- Turns on a fixed axle and carries a welding wire spool on a robot.
- Datum: the axle's collar, 36 mm across. From there the axle is 19.8 mm thick for 95 mm, then M12.
- A spring washer, a thrust washer (both 30 mm across) and a nut sit on the axle's end and brake the hub. Changing spools must not alter their setting.
- Spools: bore 50.5 to 53 mm, 100 to 103 mm wide, up to 200 N, with a driving hole 44.5 mm from the axis.
- A hand nut, M48x2 and 18 mm long, clamps the spool from the front.
- The wire is live during welding; the axle is not.
- Dusty, no greasing. 400 a year.

The hub has to insulate, run dry on steel and hold a thread. Acetal does all three, and at this number it is turned from bar.

A bore of 20 mm runs 94 mm along the axle. The load of 200 N gives 200 / (20 × 94) = 0.1 MPa, which is little for a slow bearing. In front the bore widens to 32 mm. The brake's washers and nut sit inside on that step, so the hand nut never touches them.

Outside, a 110 mm flange backs the spool. It is 16 mm thick, which gives the M8 driving pin two diameters of thread. The body is 50 mm and enters the smallest spool. Its M48x2 thread begins 1 mm inside the front of a 100 mm spool, so the nut clamps that one, and a 103 mm spool still leaves it 17 mm of thread. The nose tapers to 38 mm and guides a heavy spool on.

The model, in CadQuery:

```python
"""Spool hub. Z runs along the axle to the front; the face of the axle's collar, where the hub begins, lies at 18."""

import cadquery as cq

SPOOL_W = 100
SPOOL_FROM = 34
AXLE_D = 20
HUB_FROM = 18
HUB_D, HUB_THREAD = 50, 48  # for spools to ISO 544, bore 50.5 to 53 and 100 to 103 wide
SPOOL_TO, BRAKE_AT = SPOOL_FROM + SPOOL_W, 112
DRIVE_PIN_AT = 44.5  # the spool's driving hole to ISO 544


def steps(start, *lengths):
    """A profile from (diameter, end height) pairs."""
    profile = []
    for d, end in lengths:
        profile += [(d / 2, start), (d / 2, end)]
        start = end
    return profile


def bore_profile(start, *lengths):
    """A stepped bore with a lead-in at both mouths."""
    (r0, z0), *middle, (r1, z1) = steps(start, *lengths)
    return [(r0 + 0.3, z0), (r0, z0 + 0.3), *middle, (r1, z1 - 0.3), (r1 + 0.3, z1)]


HUB_THREAD_TO, HUB_NOSE = SPOOL_TO + 20, SPOOL_TO + 28
outside = (
    steps(HUB_FROM, (110, SPOOL_FROM), (HUB_D, SPOOL_TO - 9))
    + steps(SPOOL_TO - 5, (HUB_THREAD - 3, SPOOL_TO - 1), (HUB_THREAD, HUB_THREAD_TO))
    + [(HUB_THREAD / 2 - 5, HUB_NOSE)]
)
inside = bore_profile(HUB_FROM, (AXLE_D, BRAKE_AT), (32, HUB_NOSE))

hub = cq.Workplane("XZ").polyline(outside + inside[::-1]).close().revolve(360, (0, 0), (0, 1))
drive_pin_hole = (
    cq.Workplane("XY", origin=(DRIVE_PIN_AT, 0, HUB_FROM))
    .circle(8 / 2)
    .extrude(SPOOL_FROM - HUB_FROM)
)

result = hub.cut(drive_pin_hole)
```
